- The lower half of a folding two-blade propeller's hub, for a drone motor that turns at up to 4,600 rpm.
- Measure from the motor's flat top, on the shaft's axis.
- Motor: a centring spigot 16 mm across and 3 mm high, with four M3 threads on a 23 mm circle.
- Blades: two root eyes, 26 mm across, pivot 32 mm either side of the axis. Each turns on a nylon washer, 16 mm across and 1.6 mm thick, that must stay centred.
- Pivot bolts come from above, with an 8 mm shoulder, chamfered 0.5 mm at its end, and a 7 mm long M5 end below it.
- A plate above the blades takes half of their pull. This part takes the other half, about 1,175 N at each pivot, plus 125 N of lift and 4 N m of torque.
- The propeller is balanced as a unit and then screwed to the motor from above.
- Outdoors, in pesticide mist; 1,600 a year.

Balance depends on where the spigot bore and both pivots lie, so I mill the part in 7075-T6. The bore opens below and the pivot seats above, so the second setting is located from the first. Bare, this alloy would pit in pesticide mist, so the part is anodised black after milling.

The outline follows the load: 26 mm wide round each pivot, swelling to a 34 mm disc in the middle for the motor screws. Thickness is 11 mm, because the pivot needs depth. From the top come a 1 mm recess that centres the washer, an 8 mm seat that ends 3.5 mm down, and 7.5 mm of M5 thread.

The bolt's shoulder carries the pull, not its thread. After the seat's lead-in and the bolt's chamfer 1.5 mm bears: 1,175 / (8 x 1.5) = 98 MPa, low for this alloy.

The spigot bore is 3.5 mm deep, so the hub lands on the motor's face and not on the spigot's end. Screw heads sink into 6 mm counterbores, 7 mm deep. That leaves 4 mm under each head and keeps the heads clear of the folding blades.

CAD program (OpenSCAD, mm):

```openscad
// Propeller hub.

$fn = 96;

LEAD_IN = 0.5;
CLEAR_3 = 3.4;  // ISO 273, medium
BLADE_PIVOT_D = 8;
BLADE_WASHER_D = 16;
WASHER_SEAT = 1;
PILOT_D = 16;
PILOT_H = 3;
BLADE_AT = 32;
ROOT_D = 26;
HUB_T = 11;
HUB_DISC = 34;
HUB_PCD = 23;
HUB_COUNTERBORE = [6, 7];  // diameter, depth
BOLT_SEAT = 3.5;
eps = 0.01;

function circle_of(diameter, count, start = 0) =
    [for (k = [0 : count - 1])
        diameter / 2 * [cos(start + 360 * k / count), sin(start + 360 * k / count)]];

HUB_SCREWS = circle_of(HUB_PCD, 4, 45);

// Cutters open at z = 0 and run up along +z.
module hole(diameter, depth) {
    translate([0, 0, -eps])
        cylinder(d = diameter, h = depth + eps);
}

module lead_in(diameter) {
    translate([0, 0, -eps])
        cylinder(r1 = diameter / 2 + LEAD_IN + eps, r2 = diameter / 2, h = LEAD_IN + eps);
}

module washer_seat(diameter, bore) {
    hole(diameter, WASHER_SEAT);
    translate([0, 0, WASHER_SEAT])
        lead_in(bore);
}

// Turns a cutter over to run down from the top face.
module from_top() {
    translate([0, 0, HUB_T])
        mirror([0, 0, 1])
            children();
}

module hub_plan() {
    // Fillets of 10 where the disc meets the blade arms.
    offset(r = -10) offset(delta = 10) {
        hull()
            for (x = [-BLADE_AT, BLADE_AT])
                translate([x, 0]) circle(d = ROOT_D);
        circle(d = HUB_DISC);
    }
}

module hub() {
    difference() {
        linear_extrude(HUB_T) hub_plan();

        hole(PILOT_D, PILOT_H + 0.5);
        lead_in(PILOT_D);

        for (p = HUB_SCREWS)
            translate(p) {
                hole(CLEAR_3, HUB_T);
                from_top() hole(HUB_COUNTERBORE[0], HUB_COUNTERBORE[1]);
            }

        for (x = [-BLADE_AT, BLADE_AT])
            translate([x, 0, 0]) {
                hole(5, HUB_T);
                from_top() {
                    hole(BLADE_PIVOT_D, BOLT_SEAT);
                    washer_seat(BLADE_WASHER_D, BLADE_PIVOT_D);
                }
            }
    }
}

hub();
```
